Users of a cordless lab instrument change its cell by sliding this lid backwards with a thumb, at no more than 10 N. Measure back from the pipette's axis and up from the deck that the lid slides on. The opening starts at 28.5 mm, slopes down to the deck at 34, and runs out at the rear face about 101 back; the housing round it is 31 mm wide and 5.5 high. Two rails run from 37 to 83.5, with lips 8.7 to 9.7 mm either side of the centre line, their undersides 1.4 and their tops 2.4 above the deck. A springy catch, up to 6 mm right of centre, has its crest 2.8 high at 86.5, with a 45° ramp in front. The cell and its tab stand up to 3.5 mm above the deck, and the cell lies from 31.6 to 83.6 back. It is wiped with 70% ethanol, and we need 30,000 a year.

The lid must stay flush with the housing, clear the cell and let go under a thumb. It is moulded in ABS with a ceiling 1.2 mm thick at the front, which leaves room above the cell within 5.5 mm of height.

Two lugs a side, 8 mm long and 1.1 thick, run under the rails' lips. They reach 0.8 mm under them, with 0.2 mm of play above. A bead across the ceiling hangs down to 2.05 mm above the deck, 0.75 mm lower than the catch's crest. The lid rises by its 0.2 mm of play, so the bead must push the catch down by 0.55 mm to pass.

The lugs are undercuts, so a slide enters from the open front to form the ceiling above them. For that the ceiling falls by 0.75° toward the rear, as draft. A raised arrow, about 11 mm long, 14 wide and 0.6 high, gives the thumb a hold and shows the way.

The model, in build123d:

```python
"""Battery lid. x runs back from the pipette's axis, y = 0 is the centre line and the housing's seam, and the deck lies at z = 125.5."""

import math
from functools import cache
from build123d import *

ADD, CUT = Mode.ADD, Mode.SUBTRACT
HALF = 15.5
DRAFT = 2
BASE = 8.5
TOP = 131
OUTLINE = [  # corner x, z; its radius at the seam and on the flank; depth and width of the round on the side that follows
    (-15.5, 107.5, 2.5, 1, 15, 14.5),  # nose
    (-10.5, TOP, 24, 7, 9, 9),  # top
    (97, TOP, 12, 3, 3.5, 3.5),  # display face
    (117.5, 104.3, 3, 1.5, 5, 6),  # chin
    (98, 96.5, 9, 12, 11, 12.5),  # throat
    (98, 81.5, 28, 28, 11, 12.5),  # swell
    (106, 66, 22, 10, 11, 12.5),  # back
    (125.5, BASE, 6, 2, 4, 4),  # base
    (82, BASE, 6, 3, 5, 5),  # front
    (55.5, 103, 19, 22, 4, 4),  # underside
]
DECK, LID_NOSE, LID_SIDE, LID_GAP = 125.5, 28.5, 34, 0.1
THUMB_X, THUMB_L, THUMB_W, THUMB_H = 35, 12, 16, 0.6
LID_WALL = 1.2
LID_PLAY = 0.2
LUGS, LUG_L, LUG_T = (42, 79), 8, 1.1
RAIL_Y = 8.7
CATCH_W = 6
CATCH_CREST = 128.3
BEAD_X, BEAD_L, CATCH_BITE = 84.2, 1.4, 0.75


def across(places, size, root, tip, mode=ADD, draft=0.5, angle=0):
    """Circles, rectangles or a polygon in the side view, drawn from y = -root to y = -tip with draft."""
    with BuildSketch(Plane.XZ.offset(root)) as sketch:
        with Locations(*places):
            if isinstance(size, list):
                Polygon(*size, align=None)
            elif isinstance(size, tuple):
                Rectangle(*size, rotation=angle)
            else:
                Circle(size / 2)
    faces = [f if (f.normal_at().Y < 0) == (tip > root) else -f for f in sketch.sketch.faces()]
    extrude(faces, abs(tip - root), taper=draft, mode=mode)


def side_lines(k, wall):
    """Direction of one side of the outline, and the four lines that shape it: seam, start of the round, its corner, flank."""
    (x0, z0, _, _, depth, width), (x1, z1, *_) = OUTLINE[k], OUTLINE[(k + 1) % len(OUTLINE)]
    along, slope = Vector(x1 - x0, 0, z1 - z0).normalized(), math.tan(math.radians(DRAFT))
    steps = [(wall, 0), (wall, HALF - width), (wall, HALF - wall), (depth, HALF - wall)]
    return along, [Vector(x0, -y, z0) + Vector(along.Z, 0, -along.X) * (inset + y * slope) for inset, y in steps]


@cache
def skin(wall=0):
    """The left half of the housing's form, less a wall: drafted, rounded sides that blend at the corners."""
    bends = []
    for k, (_, _, seam, flank, *_) in enumerate(OUTLINE):
        (u, before), (v, after) = side_lines(k - 1, wall), side_lines(k, wall)
        turn, rows = u.cross(v).Y, []
        for p, q, radius in zip(before, after, [seam - math.copysign(wall, turn)] * 3 + [flank]):
            reach = radius * math.tan(math.radians(u.get_angle(v)) / 2)
            p, q = p + u * ((q - p).cross(v).Y / turn), q + v * ((q - p).cross(u).Y / turn)
            rows.append([p - u * reach, p - u * reach * 0.4, q + v * reach * 0.4, q + v * reach])
        bends.append(rows)
    strips = [s for a, b in zip(bends, bends[1:] + bends[:1]) for s in (a, [[p[-1], q[0]] for p, q in zip(a, b)])]
    faces = [Face.make_bezier_surface(s[:2]) for s in strips]
    faces += [Face.make_bezier_surface(s[1:], [[w] * len(s[0]) for w in (1, 0.7, 1)]) for s in strips]
    faces += [Face(Wire([Edge.make_bezier(*s[k]) for s in strips])) for k in (0, 3)]
    return Solid(Shell(faces)).fix()


def lid_outline(gap):
    return [(LID_NOSE + gap, TOP + 5), (LID_NOSE + gap, TOP - 0.8 + gap), (LID_SIDE + gap, DECK + gap), (120, DECK + gap), (120, TOP + 5)]


def lid_room():
    """The ceiling falls toward the rear, as draft for the slide that forms the lugs"""
    return Pos(LID_NOSE, 0, TOP) * Rot(0, 0.75, 0) * Pos(-LID_NOSE, 0, -TOP) * skin(LID_WALL)


with BuildPart() as lugs:
    across([(x, DECK + LID_GAP + LUG_T / 2 - 1) for x in LUGS], (LUG_L, LUG_T + 2), HALF, RAIL_Y + LID_PLAY, draft=0)
    across([(BEAD_X + BEAD_L / 2, CATCH_CREST - CATCH_BITE + 2)], (BEAD_L, 4), 0, CATCH_W, draft=0)  # bead for the catch
with BuildPart() as lid:
    add(skin())
    add(lid_room() - lugs.part, mode=CUT)
    across([(0, 0)], lid_outline(LID_GAP), HALF + 1, -1, Mode.INTERSECT, draft=0)
    mirror(about=Plane.XZ)
    with BuildSketch(Plane.XY.offset(TOP - 0.5)) as arrow:
        Polygon((THUMB_X, -THUMB_W / 2), (THUMB_X + THUMB_L, 0), (THUMB_X, THUMB_W / 2), align=None)
        fillet(arrow.vertices(), 1)
    extrude(amount=THUMB_H + 0.5, taper=25)  # thumb pad

result = lid.part
```
